A classroom robot of 0.86 kg with its load needs a lower structure to join drives, battery and deck; 100 are made yearly, without tooling money. Measure in mm from the floor midway between the wheels, x forward, z up. Four gearmotors, 18.8 thick with 0.08 N m stall, bolt outside y = ±51, shafts at x = ±55, z = 32.5; each has two M3 holes 17.5 apart vertically, 20.5 inboard of its shaft, and a 4 mm peg 11 inboard. The deck's underside is at z = 47, with M3 holes at (43, ±36) and (-21, ±33) and 2.7 mm peg seats at (43, 44) and (-21, -44). A 70 x 53 x 27 battery, its front at x = -10, slides in from behind and is strapped. A snap-in switch at the rear, around y = 39, z = 35, needs a 19.2 x 13 opening in a 2 mm panel. Keep 10 mm above the floor; indoor use, up to 40 °C.

With no tooling money, one PLA print replaces separate motor mounts and a battery box. It prints upright on two 18 mm flanges and the tray floor, with a support only in the switch opening.

Walls 3 mm thick rise from the flanges and carry the motors. A stalled motor loads its two screws with 0.08/0.0175 = 4.6 N each, which is little even for the 1.5 mm of PLA left under each nut. Pockets 1.5 mm deep on the inner faces stop the nuts turning.

The battery slides between 2.5 mm rails with 0.3 mm play each side, flared at the entry, and the strap draws it against an upright stop. A crossbar 8 mm high at the stop joins the two sides, and so does the tray's floor.

The deck rests on 8 mm posts, each webbed to its wall and bored for a long screw from below. Two 2.4 mm pegs locate it. A rib stiffens the free edge of the 2 mm switch panel. The underside is at z = 17, which leaves room for screw heads above the 10 mm limit.

The model, in CadQuery:

```python
"""Frame."""

import math

import cadquery as cq


def both_sides(points):
    return [(x, side * y) for x, y in points for side in (1, -1)]


def symmetric(half):
    return [*half, *[(x, -y) for x, y in reversed(half)]]


M3_CLEAR = 3.4
LEAD_IN = 0.3
NUT_FLATS = 5.5
KEY_D = 2.4
KEY_H = 1.2
WHEEL_D = 65
WHEELBASE = 110
AXLE_Z = WHEEL_D / 2
MOTOR_HOLE_X = -20.5
MOTOR_HOLE_PITCH = 17.5
MOTOR_PEG_X = -11
FRAME_Z, FLANGE_T, FRAME_END, FLANGE_IN, FLANGE_OUT = 17, 3, 70, 40, 58
WALL_Y, WALL_T, WALL_TOP, WALL_FRONT = 51, 3, 44, 62
CROSSBAR_W, CROSSBAR_H, NUT_POCKET = 5, 8, 1.5
POSTS, POST_D = [(43, 36), (-21, 33)], 8
FRAME_PEGS = [(POSTS[0][0], 44), (POSTS[1][0], -44)]  # on the webs, for the deck
SWITCH_Y, SWITCH_Z, SWITCH_CUT, SWITCH_PANEL_T, SWITCH_RIB = 39, 35, (19.2, 13), 2, 5  # KCD1 cut-out
PACK_W = 53
PACK_FRONT = -10
PACK_PLAY = 0.3
TRAY_T, TRAY_BACK, RAIL_T, STOP_TOP = 2, -78, 2.5, 40
TRAY_HALF = PACK_W / 2 + PACK_PLAY + RAIL_T
DECK_Z = 47
MOTOR_SCREWS = [(end * (WHEELBASE / 2 + MOTOR_HOLE_X), AXLE_Z + k * MOTOR_HOLE_PITCH / 2) for end in (1, -1) for k in (1, -1)]

locating_pegs = (
    cq.Workplane("XY", origin=(0, 0, DECK_Z))
    .pushPoints(FRAME_PEGS)
    .circle(KEY_D / 2)
    .extrude(KEY_H)
    .faces(">Z")
    .edges()
    .chamfer(LEAD_IN)
)

# crossbars, and the rails that the battery slides between
inside = TRAY_HALF - RAIL_T
pack_space = (
    cq.Workplane("XY", origin=(0, 0, FRAME_Z))
    .polyline(symmetric([(PACK_FRONT, inside), (TRAY_BACK + 3, inside), (TRAY_BACK, inside + 0.8)]))
    .close()
    .extrude(CROSSBAR_H)
)
rails = (
    cq.Workplane("XY", origin=(0, 0, FRAME_Z))
    .pushPoints([(CROSSBAR_W / 2 - FRAME_END, 0), (PACK_FRONT + CROSSBAR_W / 2, 0)])
    .rect(CROSSBAR_W, 2 * WALL_Y)
    .extrude(CROSSBAR_H)
    .pushPoints([((TRAY_BACK + PACK_FRONT) / 2, 0)])
    .rect(PACK_FRONT - TRAY_BACK, 2 * TRAY_HALF)
    .extrude(CROSSBAR_H)
    .cut(pack_space)
)

posts = (
    cq.Workplane("XY", origin=(0, 0, FRAME_Z))
    .pushPoints(both_sides(POSTS))
    .circle(POST_D / 2)
    .extrude(DECK_Z - FRAME_Z)
)
for x, y in POSTS:  # webs tie the posts to the walls
    posts = (
        posts.pushPoints(both_sides([(x, (y + WALL_Y) / 2)]))
        .rect(WALL_T, WALL_Y - y)
        .extrude(DECK_Z - FRAME_Z)
    )

frame = (
    cq.Workplane("XY", origin=(0, 0, FRAME_Z))
    .pushPoints(both_sides([(0, (FLANGE_IN + FLANGE_OUT) / 2)]))
    .rect(2 * FRAME_END, FLANGE_OUT - FLANGE_IN)
    .extrude(FLANGE_T)
    # floor of the battery's tray
    .polyline(symmetric([(PACK_FRONT, FLANGE_IN), (-FRAME_END, FLANGE_IN), (-FRAME_END, TRAY_HALF), (TRAY_BACK, TRAY_HALF)]))
    .close()
    .extrude(TRAY_T)
    .union(rails)
    # the strap draws the battery against this stop
    .pushPoints([(PACK_FRONT + WALL_T / 2, 0)])
    .rect(WALL_T, PACK_W)
    .extrude(STOP_TOP - FRAME_Z)
    .pushPoints(both_sides([((WALL_FRONT - FRAME_END) / 2, WALL_Y - WALL_T / 2)]))
    .rect(WALL_FRONT + FRAME_END, WALL_T)
    .extrude(WALL_TOP - FRAME_Z)
    .union(posts)
    # switch panel, with a rib behind its free edge
    .pushPoints([(-FRAME_END, TRAY_HALF)])
    .rect(SWITCH_PANEL_T, WALL_Y - TRAY_HALF, centered=False)
    .extrude(DECK_Z - FRAME_Z)
    .pushPoints([(-FRAME_END, TRAY_HALF)])
    .rect(SWITCH_PANEL_T + SWITCH_RIB, RAIL_T, centered=False)
    .extrude(DECK_Z - FRAME_Z)
    .union(locating_pegs)
    .cut(
        cq.Workplane("XY", origin=(-FRAME_END, SWITCH_Y, SWITCH_Z))
        .box(2 * SWITCH_PANEL_T, SWITCH_CUT[1], SWITCH_CUT[0] + 0.2)
    )
    .copyWorkplane(cq.Workplane("XY", origin=(0, 0, DECK_Z)))
    .pushPoints(both_sides(POSTS))
    .cskHole(M3_CLEAR, M3_CLEAR + 2 * LEAD_IN, 90)
)

for side in (1, -1):  # TT gearmotor: two screws and a locating peg
    holes = (
        cq.Workplane("XZ")
        .workplane(offset=side * (WALL_Y - WALL_T / 2))
        .pushPoints(MOTOR_SCREWS)
        .circle(M3_CLEAR / 2)
        .pushPoints([(end * (WHEELBASE / 2 + MOTOR_PEG_X), AXLE_Z) for end in (1, -1)])
        .circle(2.25)
        .extrude(WALL_T / 2, both=True)
    )
    nuts = (
        cq.Workplane("XZ")
        .workplane(offset=side * (WALL_Y - WALL_T))
        .pushPoints(MOTOR_SCREWS)
        .polygon(6, (NUT_FLATS + 0.3) / math.cos(math.pi / 6))
        .extrude(side * NUT_POCKET)
    )
    frame = frame.cut(holes).cut(nuts)

result = frame
```
